- A robot vacuum's floating roller housing passes its dirt into a fixed bin. This part joins the two airtight.
- Datum: robot's centre on the floor; y rear, z up.
- Housing's outlet: bore x = ±33, z = 22 to 40, corners 8, wall about 1.9, ending at y = 38.5. A bead 1.1 long stands 0.4 proud on its upper half.
- The outlet's end rises up to 8.4 mm as the housing swings about y = -26, z = 24. The housing should lift almost freely.
- Fixed wall at y = 52.4 to 55 at its root, thinning upward by 0.6° a side: 52.5 to 54.9 at z = 18, 52.8 to 54.6 at z = 46. It has a notch open at the top, 78 wide at the neck, its floor at z = 18.
- The bin's flat front stands at y = 59.4 to 59.95 round a 69 x 21 opening; it slides in and out along y. It leans parallel to the wall's rear face, 4.7 behind it, or up to 5 with the play of its latch and lid.
- Chassis floor at z = 12.2.
- Suction 5.3 kPa, grit, damp dust; 5 to 40 °C.
- 200,000 a year.

The part must move 8.4 mm across a gap of some 14 mm without lifting the housing's weight off the floor. That asks for soft folds, so it is silicone of 35 Shore A, which also stays soft in the cold. It is pressed round a mandrel and stripped off it, which a stiff material wouldn't allow.

Two folds, each 5 mm deep, lie between outlet and wall. Their flanks are only 0.85 mm thick, so they bend instead of stretching. They stay 1 mm above the chassis floor.

A 3.5 mm cuff grips the outlet, with a groove for its bead. At the wall, a neck with a flange on each side drops into the notch and holds itself there. The sleeve's underside is at z = 17.7, 0.3 mm below the notch's floor; between the flanges it is therefore cut back to z = 18, which leaves 1.3 mm of wall.

Behind the wall the sleeve runs on to y = 60.2 as a free lip. The wall is thinner here than the gap between the flanges, so the neck first gives way until its rear flange bears. From that flange to its end the sleeve is 5.2 mm long, and wall and bin leave it 4.7 to 5 mm. The bin's front thus presses the lip back by 0.2 to 0.5 mm, so the seal makes itself when the bin slides home. The low end of that range is its weak point.

Silicone alone wouldn't bear the suction. On neck and lip, 9.2 mm long, 5.3 kPa puts 0.049 N/mm. Their top is flat for 50 mm; with E about 1.3 MPa and I about 20 mm⁴, wL⁴/384EI gives some 30 mm of sag, and the bore is only 23 mm high: it would pinch shut. So a 0.8 mm stainless steel band lies inside the neck, from y = 51 to 58.5, and a hoop of 1 mm stainless spring wire inside the crest of each fold, all put in after stripping. These three are pieces of their own, so the model shows the silicone alone. Outside, the band measures 71.4 x 23.4 mm with corners of 10.7, and each hoop 79.2 x 31.2 mm with corners of 14.6. Even if their tops were hinged beams over the whole width, 71 and 78 mm, they would hold: with E = 190,000 MPa, 5wL⁴/384EI gives 0.3 mm for the band, whose I is 0.32 mm⁴, and 1.7 mm for a hoop, which bears 0.033 N/mm with 0.049 mm⁴. The band leaves a bore of 69.8 x 21.8 mm, still more than the bin's opening. The valley between the hoops stays soft, so that the outlet can rise. Silicone adhesive holds the band, which could otherwise creep along the smooth neck. The band also backs the lip's top edge, where the notch is open.

The model, in build123d:

```python
"""Bellows. From the roller's throat through the bay's wall, which its two flanges straddle, to the bin."""

import math
from build123d import *

DRAFT = 0.6  # degrees, prism's default; this part is drawn without draft
RIB = 2.6  # root of the chassis's tall walls
ROLLER_Y = 12
HOOD_WALL = 1.8
THROAT, THROAT_Y, THROAT_BEAD = (-33, 33, 22, 40), 38.5, (1.1, 0.5)
CUFF_L, FOLDS, FOLD_DEPTH, BELLOWS_T = 3.5, 2, 5, 1.6  # 35 Shore A; the folds' flanks are 0.85 thick
BAY_Y = 55
BAY_NOTCH = 39
BIN_Y = (59.1, 127)


def outline(*corners):
    """A sketch through corners (u, v), or (u, v, radius) where they are rounded."""
    points, runs = [Vector(c[0], c[1]) for c in corners], []
    for k, p in enumerate(points):
        r = corners[k][2] if len(corners[k]) > 2 else 0
        a, b = (points[k - 1] - p).normalized(), (points[(k + 1) % len(points)] - p).normalized()
        half = math.acos(max(-1, min(1, a.dot(b)))) / 2
        runs.append([p + a * (r / math.tan(half)), p + (a + b).normalized() * (r / math.sin(half) - r), p + b * (r / math.tan(half))] if r else [p])
    edges = []
    for run, following in zip(runs, runs[1:] + runs[:1]):
        if len(run) > 1:
            edges.append(Edge.make_three_point_arc(*run))
        if (run[-1] - following[0]).length > 1e-6:
            edges.append(Edge.make_line(run[-1], following[0]))
    face = Face(Wire(edges))
    return face if face.normal_at().Z > 0 else -face


def rect(u0, u1, v0, v1, r=0, grow=0):
    (u0, u1), (v0, v1), r = sorted((u0, u1)), sorted((v0, v1)), max(r + grow, 0) if r else 0
    return outline((u0 - grow, v0 - grow, r), (u1 + grow, v0 - grow, r), (u1 + grow, v1 + grow, r), (u0 - grow, v1 + grow, r))


def prism(sketch, z0, z1, draft=DRAFT):
    """A sketch extruded from z0 to z1; it narrows by the draft on its way."""
    solid = Solid.extrude(Pos(0, 0, z0) * sketch.face(), (0, 0, z1 - z0))
    walls = [f for f in solid.faces() if abs(f.normal_at().Z) < 0.5]
    return solid.draft(walls, Plane((0, 0, z0), z_dir=(0, 0, z1 - z0)), draft) if draft else solid


def along_y(sketch, y0, y1, draft=0):
    """A sketch in x and z, extruded from y0 to y1."""
    return Plane.XZ * prism(sketch, -y0, -y1, draft)


def bellows_sleeve(wall, front=THROAT_Y - CUFF_L, rear=BIN_Y[0] + 1.1):
    """The bellows' bore, grown by so much: a cuff with a groove for the throat's bead, the folds, and the neck."""
    cuff, groove, start, end = HOOD_WALL - 0.2, HOOD_WALL + THROAT_BEAD[1] - 0.2, THROAT_Y + 0.1, BAY_Y - 4
    folds = [(groove + FOLD_DEPTH * (k % 2), start + (end - start) * k / (2 * FOLDS)) for k in range(2 * FOLDS)]
    stations = [(cuff, front), (cuff, THROAT_Y - THROAT_BEAD[0] - 0.4), (groove, THROAT_Y - THROAT_BEAD[0]), *folds, (2.7, end), (2.7, rear)]
    return Solid.make_loft([Wire(Plane.XZ.offset(-y) * rect(*THROAT, 8, grow + wall).outer_wire()) for grow, y in stations], ruled=True)


neck = (-BAY_NOTCH, BAY_NOTCH, THROAT[2] - 4, THROAT[3] + 4.4)
with BuildPart() as bellows:
    add(bellows_sleeve(BELLOWS_T))
    add([along_y(rect(*neck, 1), BAY_Y - 4, BAY_Y + 1.4), *[along_y(rect(*neck, 1, 2.2), y, y + 1.4) for y in (BAY_Y - RIB - 1.4, BAY_Y)]])
    add(bellows_sleeve(0, ROLLER_Y, BIN_Y[1]), mode=Mode.SUBTRACT)
    add(along_y(rect(neck[0], neck[1], 0, neck[2]), BAY_Y - RIB, BAY_Y), mode=Mode.SUBTRACT)  # clears the notch's floor between the flanges

# The silicone moulding alone: the neck's steel band and the folds' two wire hoops are pieces of their own, put in after stripping.
result = bellows.part
```
